The lower deck of a small four-rotor aircraft carries its motors, boards and camera and guards its 76.2 mm propellers from walls; 2,000 are needed a year, light and for dry use. From the deck centre, tail to +x, the rotor axes are at (±46, ±46) mm, with M2 motor screws along x and y on circles of 9 or 12 mm and a shaft end under 5 mm; boards have M3 holes at (±21.6, 0) and (0, ±21.6) and need air from below; M3 posts, screwed from beneath with 5.6 mm heads, stand at (±31.1, 0), (0, ±31.1), (0, ±72), (−85.5, ±17.75), (79.5, ±12) and (±81.3, ±81.3). Each motor lifts with 2.2 N and is pressed down with 20 N, hands grip the guards with 45 N between posts, and a camera and a receiver are tied on at nose and tail.

Stiffness for little mass points to 1.5 mm carbon/epoxy sheet, drilled and routed. It must be quasi-isotropic, with plies at 45° as well as 0/90°, because the spokes run at 45°.

Four rings, 99 mm outside and 80 mm inside, surround the propellers. Lobes carry the corner posts, whose centres lie just outside the rings. An 11 mm spoke inward and an 8.5 mm spoke outward hold each motor pad. Between the deck posts and the corner post, 20 N gives 20 × 43 × 50/93 = 462 N·mm. On the 9.7 mm left beside the 5 mm shaft hole, less the broken outer edges, that is 129 MPa, against 450 MPa for the sheet ordered. Slots 2.2 mm wide cover screw circles from 9 to 13 mm.

At the nose, a rounded shelf with tie slots takes the camera. At the tail, an R50 blend leaves 4.3 mm of plate outside each post hole; the R32 used at the sides would leave 2.1 mm. A skull-shaped vent feeds air to the boards. Post holes are 3.4 mm, with a 0.3 mm chamfer underneath for the screws. Routed carbon left sharp cuts hands and cable ties, so the outline, ring openings and tie slots have a 0.2 mm edge break on both faces.

CAD program (build123d, mm):

```python
"""Bottom plate."""

import math
from build123d import *

PLATE_T = 1.5
EDGE_BREAK = 0.2  # on both faces round outline, ring openings and tie slots: sharp carbon cuts hands and ties
WHEELBASE = 130
ARM_ANGLES = (45, 135, 225, 315)
MOTOR_R = WHEELBASE / 2
MOTOR_XY = MOTOR_R * math.cos(math.radians(ARM_ANGLES[0]))
RING_D = 99
WAIST_R = 32  # blends the rings at both sides
LOBE_REACH = 55.5  # from the rotor axis to the tip of a corner lobe
LOBE_CROWN_R, LOBE_CROWN_ANGLE = 34, 9
LOBE_SHOULDER_R, LOBE_SHOULDER_ANGLE = 18, 70
BLEND_R = 8  # where a lobe or the shelf runs into a ring
SLOT_W = 2
LONG_SLOT_L, SHORT_SLOT_L = 17, 10.5
POST_HOLE_D = 3.4  # ISO 273 medium clearance for M3: each hole may be 0.2 out of place
LEAD_IN = 0.3  # chamfer of the post holes, under the screw heads
BOARD_HOLE_D = 3.2
BOARD_PITCH = 30.5  # standard M3 flight controller pattern, turned 45 degrees
CORNER_POST_R = 115
DECK_POST_PITCH = 44
SIDE_POST_Y = 72
NOSE_POST_X, NOSE_POST_PITCH = -85.5, 35.5
TAIL_POST_X, TAIL_POST_PITCH = 79.5, 24
BOTTOM_OPENING_D = 80
TAIL_WAIST_R = 50
INNER_SPOKE_W, OUTER_SPOKE_W = 11, 8.5
SPOKE_ROOT_R = 1.5
PAD_LOBE_PCD, PAD_LOBE_D, PAD_BLEND_R = 12.5, 9.5, 1.5
SHAFT_HOLE_D = 5  # clears the motor's shaft end and clip
MOTOR_PCD_MIN, MOTOR_PCD_MAX, MOTOR_SLOT_W = 9, 13, 2.2  # M2 screws: 1104 motor on PCD 9, 1306 motor on PCD 12
TIE_SLOT_Y = 5
NOSE_LONG_SLOT_X, NOSE_SHORT_SLOT_X = -77, -80
TAIL_LONG_SLOT_X, TAIL_SHORT_SLOT_X = 65.5, 75
CAMERA_SLOT_X, CAMERA_SLOT_Y, CAMERA_SLOT_L = -87.5, 9, 4.5
SKULL_STROKES = (
    ((5, 14.5), 2, ((9.5, -64), (24, -16))),  # crown
    ((-1.5, 15), 150, ((7.5, 100), (3, -45), (3, 45), (12, 15))),  # cheek and jaw
)
EYE_CORNERS, EYE_R = ((1.5, 8), (4.5, 4), (5.5, 8.5)), 2
NOSTRIL_CORNERS, NOSTRIL_R = ((-5.5, 1), (-5.5, -1), (-3, 0)), 2
TOOTH_X, TOOTH_L, TOOTH_PITCH, TEETH = -11.5, 3.5, 3.5, 3


def polar(radius, angle):
    return radius * math.cos(math.radians(angle)), radius * math.sin(math.radians(angle))


def both_sides(x, y):
    return [(x, y), (x, -y)]


def deck_square(pitch):
    """Corners of a square whose sides face the four arms."""
    return [polar(pitch / math.sqrt(2), angle - ARM_ANGLES[0]) for angle in ARM_ANGLES]


MOTORS = [polar(MOTOR_R, angle) for angle in ARM_ANGLES]
ARMS = [Location(motor, angle) for motor, angle in zip(MOTORS, ARM_ANGLES)]  # on a rotor axis, x outward
BOARD_HOLES = deck_square(BOARD_PITCH)
POSTS = [
    *deck_square(DECK_POST_PITCH),
    *both_sides(0, SIDE_POST_Y),
    *both_sides(NOSE_POST_X, NOSE_POST_PITCH / 2),
    *both_sides(TAIL_POST_X, TAIL_POST_PITCH / 2),
    *[polar(CORNER_POST_R, angle) for angle in ARM_ANGLES],
]


def corners(sketch):
    """The vertices of a sketch in the making at which two edges meet at an angle."""
    found = []
    for vertex in sketch.vertices():
        at = Vector(vertex)
        ways = [edge.tangent_at(end) for edge in sketch.edges() for end in (0, 1) if (edge @ end - at).length < 0.001]
        if ways[0].cross(ways[1]).length > 0.01:
            found.append(vertex)
    return found


def lobe_sketch():
    """A corner lobe about its rotor axis: a flat crown between two shoulders."""
    with BuildSketch() as lobe:
        with BuildLine():
            crown = CenterArc((LOBE_REACH - LOBE_CROWN_R, 0), LOBE_CROWN_R, -LOBE_CROWN_ANGLE, 2 * LOBE_CROWN_ANGLE)
            left = JernArc(crown @ 1, crown % 1, LOBE_SHOULDER_R, LOBE_SHOULDER_ANGLE)
            right = JernArc(crown @ 0, -(crown % 0), LOBE_SHOULDER_R, -LOBE_SHOULDER_ANGLE)
            Line(left @ 1, right @ 1)
        make_face()
    return lobe.sketch


def guard_sketch():
    """The outline before nose and tail are shaped: four rings round the deck, corner lobes and side waists."""
    lobe = lobe_sketch()
    with BuildSketch() as guard:
        Rectangle(2 * MOTOR_XY, 2 * MOTOR_XY)
        with Locations(*ARMS):
            Circle(RING_D / 2)
            add(lobe)
        fillet([v for v in corners(guard) if min(abs(v.X), abs(v.Y)) > MOTOR_XY], BLEND_R)
        fillet([v for v in corners(guard) if abs(v.X) < MOTOR_XY], WAIST_R)
    return guard.sketch


def bottom_outline():
    guard = guard_sketch()
    with BuildSketch() as outline:
        add(guard)
        with Locations((-MOTOR_XY, 0)):
            Circle(RING_D / 2)  # camera shelf
        fillet([v for v in corners(outline) if v.X < 0], BLEND_R)
        fillet(corners(outline), TAIL_WAIST_R)
    return outline.sketch


def window_sketch():
    """The two windows of a bottom ring, each side of its spoke and four-lobed motor pad."""
    radius = BOTTOM_OPENING_D / 2
    with BuildSketch() as windows:
        Circle(radius)
        Rectangle(RING_D / 2, INNER_SPOKE_W, align=(Align.MAX, Align.CENTER), mode=Mode.SUBTRACT)
        Rectangle(RING_D / 2, OUTER_SPOKE_W, align=(Align.MIN, Align.CENTER), mode=Mode.SUBTRACT)
        with PolarLocations(PAD_LOBE_PCD / 2, 4, ARM_ANGLES[0]):
            Circle(PAD_LOBE_D / 2, mode=Mode.SUBTRACT)
        Circle(PAD_LOBE_D / 2, mode=Mode.SUBTRACT)
        fillet([v for v in corners(windows) if Vector(v).length < radius / 2], PAD_BLEND_R)
        fillet(corners(windows), SPOKE_ROOT_R)
    return windows.sketch


def motor_slot_sketch():
    with BuildSketch() as slots:
        with PolarLocations((MOTOR_PCD_MIN + MOTOR_PCD_MAX) / 4, 4, ARM_ANGLES[0]):
            SlotCenterToCenter((MOTOR_PCD_MAX - MOTOR_PCD_MIN) / 2, MOTOR_SLOT_W)
    return slots.sketch


def tie_slot_sketch():
    """Slots for cable ties in the camera shelf and the tail web."""
    with BuildSketch() as slots:
        with Locations((NOSE_LONG_SLOT_X, 0), (TAIL_LONG_SLOT_X, 0)):
            SlotOverall(LONG_SLOT_L, SLOT_W)
        with Locations(*both_sides(NOSE_SHORT_SLOT_X, TIE_SLOT_Y), *both_sides(TAIL_SHORT_SLOT_X, TIE_SLOT_Y)):
            SlotOverall(SHORT_SLOT_L, SLOT_W)
        with Locations(*both_sides(CAMERA_SLOT_X, CAMERA_SLOT_Y)):
            SlotOverall(CAMERA_SLOT_L, SLOT_W, rotation=90)
    return slots.sketch


def rounded_triangle(points, radius):
    with BuildSketch() as triangle:
        Polygon(*points, align=None)
        offset(amount=radius)
    return triangle.sketch


def stroke_line(start, heading, bends):
    at, way = start, polar(1, heading)
    with BuildLine() as line:
        for radius, turn in bends:
            arc = JernArc(at, way, radius, turn)
            at, way = arc @ 1, arc % 1
    return line.wire()


def skull_sketch():
    """The vent under the board stack, cut right through."""
    strokes = [stroke_line(*stroke) for stroke in SKULL_STROKES]
    eye, nostril = rounded_triangle(EYE_CORNERS, EYE_R), rounded_triangle(NOSTRIL_CORNERS, NOSTRIL_R)
    with BuildSketch() as skull:
        for stroke in strokes:
            SlotArc(stroke, SLOT_W)
        add(eye)
        mirror(about=Plane.XZ)
        add(nostril)
        with Locations((TOOTH_X, 0)), GridLocations(0, TOOTH_PITCH, 1, TEETH):
            SlotOverall(TOOTH_L, SLOT_W)
    return skull.sketch


outline, windows, motor_slots = bottom_outline(), window_sketch(), motor_slot_sketch()
tie_slots, skull = tie_slot_sketch(), skull_sketch()
with BuildPart() as plate:
    extrude(outline, PLATE_T, dir=(0, 0, 1))
    with BuildSketch():
        with Locations(*ARMS):
            add(windows)
        add(tie_slots)
    extrude(amount=PLATE_T, both=True, mode=Mode.SUBTRACT)
    # Every edge that lies in a face is broken here, before the holes that stay sharp are cut
    chamfer([e for e in plate.edges() if abs(e.center().Z - PLATE_T / 2) > PLATE_T / 4], EDGE_BREAK)
    with BuildSketch():
        with Locations(*ARMS):
            add(motor_slots)
            Circle(SHAFT_HOLE_D / 2)
        add(skull)
    extrude(amount=PLATE_T, both=True, mode=Mode.SUBTRACT)
    with Locations(*BOARD_HOLES):
        Hole(BOARD_HOLE_D / 2)
    with Locations(*[Location((x, y, 0), (180, 0, 0)) for x, y in POSTS]):
        CounterSinkHole(POST_HOLE_D / 2, POST_HOLE_D / 2 + LEAD_IN, counter_sink_angle=90)

result = plate.part
```
